Between a probe's stem and its swivelling head sits one joining piece. Heights run up from the stem's end.

- Stem: 316L tube, 17.5 mm outside at the end, bored 13.8 mm for 3.5 mm; welded on.
- A clamp nut with an 18.5 mm bore slides up the stem and must stop at 6.5 mm.
- Head: its neck starts at 31 mm, bored 36 mm for 13 mm, then 35 mm to a shoulder 26 mm deep. An O-ring 31 x 2 seals in the 35 mm bore.
- A locking screw in the neck has a 5.5 mm point that reaches in to a radius of 14 mm, at height 38.5 mm. Slackened, it must let the head turn but not lift.
- A 5 x 10 mm dowel pin limits the turning to 280° or more.
- Six wires pass through resin over a 3 mm rubber bung; the resin must hold 20 bar if the stem leaks.
- The flow direction must show on the outside.
- Loads: 150 N sideways at 164 mm; 10 N m of twist.
- 3,000 a year.

It is welded to a 316L stem, so it is 316L too, turned from bar in two chuckings. A 13.75 mm spigot centres it in the stem. Above a 17.5 mm waist the stub swells to 19 mm and stops the nut.

The plug is 35.94 mm, then 34.94 mm. The step lets the O-ring pass the screw's hole unsqueezed; its groove, with a 32 mm floor, then squeezes it by 25%.

The screw's groove has a 28 mm floor and is 5.9 mm wide, so the point holds the head down even when slack. The dowel stands 3 mm out of that floor and allows about 317°. It sits in a 9 mm web, pierced only by a 4 mm wire hole with a funnel below.

Above the web, a chamber of 10 mm takes bung and resin. A groove of 12 mm keys the resin, which carries 157 N at 20 bar. A milled flat bears the flow arrow, 0.3 mm deep.

The model, in build123d:

```python
"""Neck adapter."""

from build123d import *

ADAPTER_Z = 348
NECK_Z = 379
TUBE_D = 18
TUBE_SEAT, SPIGOT_L, WIRE_WAY = 13.8, 3, 10  # the stem's end is bored for the weld spigot
SPIGOT_D = TUBE_SEAT - 0.05
WAIST_D = 17.5
NECK_D = 52
NECK_SCREW_H = 7.5
NECK_SCREW_L = 12
NECK_BORE = 36
NECK_SEAT = 35
NECK_DEEP = 26
DOG_D = 5.5
GROOVE_W = 2.7
NECK_GLAND = 1.5
STUB_D, STUB_FROM, STUB_TO = 19, 6, NECK_Z - ADAPTER_Z
FLAT_X, FLAT_H, ARROW_Z = 8.5, 12, 19  # a flat on the stub lies along the flow
ARROW_W, ARROW_DEEP, ARROW_TIP, ARROW_TAILS = 1, 0.3, (3, 0), [(-3, 0), (0, 2.5), (0, -2.5)]  # the flow arrow on it
PLUG_D, NOSE_D = [bore - 0.06 for bore in (NECK_BORE, NECK_SEAT)]
ADAPTER_L, TRACK_Z = STUB_TO + NECK_DEEP, STUB_TO + NECK_SCREW_H
ADAPTER_LOWER = [(SPIGOT_D, -SPIGOT_L), (SPIGOT_D, 0), (WAIST_D, 0), (WAIST_D, STUB_FROM + WAIST_D - TUBE_D),
                 (STUB_D, STUB_FROM + 1), (STUB_D, STUB_TO), (PLUG_D - 1, STUB_TO), (PLUG_D, STUB_TO + 0.5)]
ADAPTER_UPPER = [(PLUG_D, TRACK_Z), (NOSE_D, TRACK_Z), (NOSE_D, ADAPTER_L - 1), (NOSE_D - 0.5, ADAPTER_L)]
TRACK = (NECK_D - 2 * NECK_SCREW_L, TRACK_Z - DOG_D / 2 - 0.2, TRACK_Z + DOG_D / 2 + 0.2)
NECK_GROOVE = (NECK_SEAT - 2 * NECK_GLAND, ADAPTER_L - 9, ADAPTER_L - 9 + GROOVE_W)
POT_DEEP = 14
WEB_T = 9
WEB_HOLE = 4
FUNNEL_L = 3
POT_KEY = (WIRE_WAY + 2, ADAPTER_L - 8, ADAPTER_L - 5)  # this groove holds the resin against the pressure
STOP_HOLE = 4.97
STOP_DRILL = 4.8
STOP_DEEP = 8
UP, DOWN = (Align.CENTER, Align.CENTER, Align.MIN), (Align.CENTER, Align.CENTER, Align.MAX)


def turned(profile):
    """The solid of a closed (diameter, height) profile."""
    with BuildPart() as solid:
        with BuildSketch(Plane.XZ):
            with BuildLine():
                Polyline([(d / 2, z) for d, z in profile], close=True)
            make_face()
        revolve(axis=Axis.Z)
    return solid.part


def ring(d, start, end, other_d):
    return turned([(d, start), (other_d, start), (other_d, end), (d, end)])


with BuildPart() as adapter:
    add(turned([(0, -SPIGOT_L), *ADAPTER_LOWER, *ADAPTER_UPPER, (0, ADAPTER_L)]))
    for groove in (TRACK, NECK_GROOVE):
        add(ring(*groove, NECK_D), mode=Mode.SUBTRACT)
    with Locations((0, 0, ADAPTER_L)):
        CounterBoreHole(WEB_HOLE / 2, WIRE_WAY / 2, POT_DEEP)
    add(ring(*POT_KEY, 0), mode=Mode.SUBTRACT)
    with Locations((0, 0, ADAPTER_L - POT_DEEP - WEB_T)):  # the drill's point leads the wires to the hole
        Cylinder(WIRE_WAY / 2, ADAPTER_L, align=DOWN, mode=Mode.SUBTRACT)
        Cone(WIRE_WAY / 2, 0, FUNNEL_L, align=UP, mode=Mode.SUBTRACT)
    with Locations((FLAT_X + STUB_D / 2, 0, ARROW_Z)):
        Box(STUB_D, STUB_D, FLAT_H, mode=Mode.SUBTRACT)
    with BuildSketch(Plane((FLAT_X, 0, ARROW_Z), x_dir=(0, 1, 0), z_dir=(1, 0, 0))):
        for tail in ARROW_TAILS:
            SlotCenterPoint((Vector(tail) + Vector(ARROW_TIP)) / 2, ARROW_TIP, ARROW_W)
    extrude(amount=-ARROW_DEEP, mode=Mode.SUBTRACT)
    with Locations(Pos(0, TRACK[0] / 2 - STOP_DEEP, TRACK_Z) * Rot(-90, 0, 0)):
        Cylinder(STOP_HOLE / 2, STOP_DEEP, align=UP, mode=Mode.SUBTRACT)
        Cone(STOP_DRILL / 2, 0, 0.3 * STOP_DRILL, rotation=(180, 0, 0), align=UP, mode=Mode.SUBTRACT)

result = adapter.part
```
